This part carries one end of a gantry robot's bridge above a bench. Heights are from the bench, depths from the bridge's back face.

- Bridge end: a flat face 92 mm high, centred at height 344, and 51 mm deep. M5 threads lie 40 mm above and below centre at depths 6 and 39; two 4 mm pins 32 mm above and below at depth 37.5, standing out 4 mm.
- A stop block in front of the bridge, up to depth 67.5, needs a flat backing. An overrun pushes it outward with 540 N on average; two supports share this.
- In normal use the bridge pushes sideways with up to 174 N, again shared by two.
- The bench is flat. It is drilled to suit M6 screws from below and 6 mm locating pins.
- The cell leaves 70 mm outside the bridge's end.
- Yearly number: 200.

The leg is a flat 6061-T6 bar, 390 x 70 x 12 mm, milled in three set-ups. It reaches the top of the bridge, and its 70 mm width backs both the beam and the stop block.

The bottom edge has three M6 threads 25 mm apart and two 6 mm dowel holes between them. In a 12 mm edge each M6 keeps 3 mm of wall on both sides.

In an overrun each leg takes 270 N. Over the 298 mm below the bridge, with both ends held, the moment is 270 × 298 / 2 = 40 N m, which gives 40,000 / (70 × 12² / 6) = 24 MPa. Strength is ample; stiffness is the weak side. At 87 N the leg sways about 0.28 mm, and more if the foot rocks.

Four counterbored holes for M5 sink the heads into the outer face. The 4 mm dowel holes are reamed to a sliding fit, so the leg comes off and returns to its place. Both faces have 0.8 mm chamfers.

The part in OpenSCAD (millimetres):

```openscad
/*
Far leg.

x points down from the bridge's centre, so the bench is at x = 344; y is the depth from the bridge's back face; z points outward from the bridge's end.
*/

$fn = 96;
eps = 0.01;

PITCH = 1;  // M6
TAP_DRILL = 5;
CLEARANCE = 5.5;  // M5
COUNTERBORE = 9;
BENCH_DOWEL = 6;
SLIDING = 4.02;  // a dowel is pressed to the floor of one hole, and slides into the other
SIDES = [-1, 1];

EDGE = 0.8;  // chamfer on plates
CORNER_R = 1;

HALF = 46;
LEG_H = 390;
LEG_W = 70;
LEG_T = 12;
Y_HEIGHT = LEG_H - HALF;

function row(pitch, count) = [for (k = [0 : count - 1]) (k - (count - 1) / 2) * pitch];
function pairs(points) = [for (p = points, side = SIDES) [side * p[0], p[1]]];

Y_PORTS = pairs([[40, 6], [40, 39]]);
Y_DOWELS = pairs([[32, 37.5]]);

// Holes start at z = 0 and go up.
module bore(d, depth) {
    translate([0, 0, -eps]) cylinder(d = d, h = depth + eps);
}

module tapped(d, depth) {
    bore(d, depth);
    bore(TAP_DRILL, depth + 3 * PITCH);
}

module reamed(d, depth) {
    bore(d, depth);
    bore(round((d - 0.2) * 10) / 10, depth + 0.5);
}

module counterbored(depth, sink) {
    bore(CLEARANCE, depth + eps);
    bore(COUNTERBORE, sink);
}

module plate() {
    hull()
        for (x = [-HALF + CORNER_R, Y_HEIGHT - CORNER_R], y = [CORNER_R, LEG_W - CORNER_R])
            translate([x, y, 0]) {
                cylinder(r = CORNER_R - EDGE, h = LEG_T);
                translate([0, 0, EDGE]) cylinder(r = CORNER_R, h = LEG_T - 2 * EDGE);
            }
}

module leg_holes() {
    // beam screws
    for (p = Y_PORTS)
        translate([p[0], p[1], LEG_T]) rotate([180, 0, 0]) counterbored(LEG_T, 5.3);

    // dowels
    for (p = Y_DOWELS)
        translate(p) reamed(SLIDING, 5);

    translate([Y_HEIGHT, LEG_W / 2, LEG_T / 2]) {
        // bench
        for (y = row(25, 3))
            translate([0, y, 0]) rotate([0, -90, 0]) tapped(6, 12);

        // bench dowels
        for (y = row(25, 2))
            translate([0, y, 0]) rotate([0, -90, 0]) reamed(BENCH_DOWEL, 8);
    }
}

difference() {
    plate();
    leg_holes();
}
```
